- The on/off button of a handheld tester, pressed by a thumb and returned by a rubber dome.
- Depths count inward from the back face of the front plate, along the key's axis.
- Front plate: 1.5 mm thick, with a round hole of 7.6 mm. The case's rim stands 2 mm proud of the plate's front, and the key must stay below it.
- Behind the plate: a round recess of 9.8 mm. Two stop bars, 2 mm wide, cross it at depth 2.5, centred 4.2 mm to each side of the axis.
- Dome: its flat top, 4.8 mm square, rests at depth 2.6 and should be preloaded by 0.4 mm.
- Travel: 1.5 mm, ended by the bars.
- Worst push: 50 N.
- Fitted from the front, before the plate is bonded on.
- Yearly need: 4,000.

The key has to stay captive between plate and bars, so it gets a flange. The bars lie at 2.5 mm and the travel is 1.5 mm, which fixes the flange at 1 mm thick. It is 9.2 mm across, too big for the plate's hole and 0.3 mm clear of the recess all round.

The cap is 7 mm across and stands 1.4 mm above the plate, 0.6 mm below the rim. Its top edge is rounded by 0.7 mm.

I mould it in polycarbonate, which is tough enough for the 50 N. The inside is hollowed to leave a 1.3 mm roof and 1.1 mm sides, so it sinks less. A 3 mm stem in the middle reaches depth 3.0 and gives the dome its 0.4 mm of preload. The mould parts at the top of the flange, so there is no undercut.

The model, in FreeCAD:

```python
"""Power key. z = 0 is the back face of the front plate and z points out toward the thumb, so depths are negative z."""

import FreeCAD as App
import Part
from FreeCAD import Vector

FASCIA_T = 1.5
POWER_D = 7
KEY_PROUD = 1.4
KEY_FLANGE = 1
STEM_D = 3
STEM_L = 3

top = FASCIA_T + KEY_PROUD

key = Part.makeCylinder(POWER_D / 2, top)
key = key.makeFillet(0.7, [e for e in key.Edges if e.CenterOfMass.z > top - 0.01])

flange = Part.makeCylinder(POWER_D / 2 + 1.1, KEY_FLANGE, Vector(0, 0, -KEY_FLANGE))

hollow = Part.makeCylinder(
    POWER_D / 2 - 1.1, KEY_FLANGE + top - 1.3, Vector(0, 0, -KEY_FLANGE)
)

stem = Part.makeCone(STEM_D / 2 - 0.05, STEM_D / 2, STEM_L + 2, Vector(0, 0, -STEM_L))

result = key.fuse(flange).cut(hollow).fuse(stem).removeSplitter()
Part.show(result)
```
